Behind a press, cables and hoses rise between two upright steel plates. Their open back needs a cover.

Datum: the base plate's top face, on the middle line between the uprights.

- The uprights' outer faces are 648 mm apart, each plate is 12.7 mm thick, and their rear edges lie in one plane.
- Each rear edge has M5 threads in the middle of its thickness, 80, 760 and 1,440 mm up.
- A hood closes the top; its lower edge is 1,512 mm up.
- Moulded trims stand against the uprights' outer faces, with their rims 0.5 mm clear, so the cover mustn't be wider than 648 mm.
- A glass pane stands 20.9 mm behind the rear edges. Nobody can touch or lean on the cover.
- It carries only its own weight. 12 a year.

With no outside load, a flat 1.9 mm steel sheet is enough. It needs no folds, and its screw heads stay well clear of the glass.

It is 647 mm wide, which keeps it 0.5 mm inside the outer face and leaves 1 mm to the trim on each side. It runs from 2 mm above the base plate to 2 mm below the hood, 1,508 mm in all, so coating and tolerance don't make it bind.

Six 5.5 mm holes match the threads. They sit only 5.9 mm from the sheet's edges, because the uprights offer just 12.7 mm to land on. That leaves 3.1 mm of steel beside each hole, which is enough for a sheet of 14.5 kg on six screws.

The laser cuts outline and holes together; powder coating follows.

CAD program (OpenSCAD, mm):

```openscad
// Back wall. z = 0 is the floor, 300 below the base plate's top face; x = 0 is the middle between the uprights, and y = 0 lies 381.1 in front of their rear edges.

$fn = 96;

CLEAR = 5.5;  // M5, ISO 273, medium
SHEET = 1.9;  // 14 gauge steel, for all cladding
BOTH = [-1, 1];

RISER_TOP = 300;
PORTAL_SPAN = 648;
PORTAL_DEPTH = 770;
SIDE_T = 12.7;
SIDE_INSET = 2 + SHEET;
INNER = PORTAL_SPAN / 2 - SIDE_T;  // from the portal's middle to a side frame
HOOD_LOW = 1812;
SIDE_HALF = PORTAL_DEPTH / 2 - SIDE_INSET;

half = PORTAL_SPAN / 2 - 0.5;
eps = 0.1;

// Clearance holes for the wall's screws, along y.
module screw_holes() {
    for (u = BOTH, z = [380, 1060, 1740])
        translate([u * (INNER + SIDE_T / 2), SIDE_HALF - eps, z])
            rotate([-90, 0, 0])
                cylinder(d = CLEAR, h = SHEET + 2 * eps);
}

difference() {
    translate([-half, SIDE_HALF, RISER_TOP + 2])
        cube([2 * half, SHEET, HOOD_LOW - RISER_TOP - 4]);
    screw_holes();
}
```
